This nut draws the head of a bottle-top dispenser onto a reagent bottle and lets the head turn afterwards. Heights are from the top face of the head's flange.

- Flange: 42 mm diameter, 3 mm thick, its underside on the bottle's rim. Above it the head is 38 mm in diameter. The nut goes on from above, before anything wider is fitted.
- Bottle: GL45 neck, thread 45 x 4 mm, clear of the shoulder down to 27 mm below the datum.
- Two shells stand round the head from 0.3 mm above the datum, 49 mm inside and 53 mm outside. The nut centres their open foot.
- Tightened by gloved hand to 1.2 N m.
- Acid vapour, ethanol wipes, 15 to 40 °C.
- 3,000 a year.

The nut has to pull on a flange, pass over a 38 mm body and centre the shells. I mould it in polypropylene, which stands acid vapour. The thread runs 13 mm, over three turns at 4 mm pitch, too much to strip off a core, so the core unscrews.

The ceiling has a 38.3 mm hole and bears on the outer 1.8 mm of the flange. It is 2.5 mm thick and stands up as a lip of 48.4 mm diameter, which sits inside the shells' 49 mm foot with 0.3 mm all round. A cone inside the corner, from 42.3 to 45 mm diameter, leaves about 2.2 mm of material where lip and skirt join.

The skirt is 23.5 mm deep, inside the 27 mm available. It tapers from 54 mm at the foot to 53.5 at the top for draft. Sixty shallow flutes give a wet glove its grip and run out at both ends, so they draw with the mould.

The part in build123d (millimetres):

```python
"""Bottle nut. A union nut; z = 0 is the ceiling that bears on the block's flange."""

from math import radians, tan
from build123d import *

DRAFT = 1
SLOPE = tan(radians(DRAFT))
GL_D = 45
GL_LENGTH = 13
NUT_D, NUT_DEPTH, NUT_FLUTES = 54, 23.5, 60  # GL45 cap
NUT_LIP_D, NUT_LIP = 48.4, 2.5
BLOCK_D = 38
FLANGE_D = 42
FLANGE = 3


def section(points, plane=Plane.XZ):
    """A flat face through the points."""
    return plane * Face(Wire.make_polygon(points))


def spin(points, mode=Mode.ADD):
    """Revolves a closed contour of (diameter, height) about Z."""
    revolve(section([(d / 2, z) for d, z in points]), Axis.Z, mode=mode)


def flutes(count, d, foot, top):
    """Round grooves about Z whose floors run from foot to top, each (diameter, height)."""
    a, b = (Vector((across + d) / 2, 0, z) for across, z in (foot, top))
    groove = Solid.make_cylinder(d / 2, (b - a).length, Plane(a, z_dir=b - a))
    with PolarLocations(0, count, 180 / count):
        add(groove, mode=Mode.SUBTRACT)


top_d = NUT_D - 2 * SLOPE * NUT_DEPTH * 0.6
with BuildPart() as p:
    spin([(GL_D + 1.6, -NUT_DEPTH), (NUT_D, -NUT_DEPTH), (top_d, 0), (NUT_LIP_D, 0), (NUT_LIP_D - 0.2, NUT_LIP), (BLOCK_D + 0.3, NUT_LIP),
          (BLOCK_D + 0.4, 0), (FLANGE_D + 0.3, 0), (GL_D, -1.4), (GL_D, -FLANGE - GL_LENGTH), (GL_D + 1.2, -FLANGE - GL_LENGTH - 0.5)])
    flutes(NUT_FLUTES, 2.4, (NUT_D - 0.8, -NUT_DEPTH - 1), (top_d - 0.9, 1))

result = p.part
```
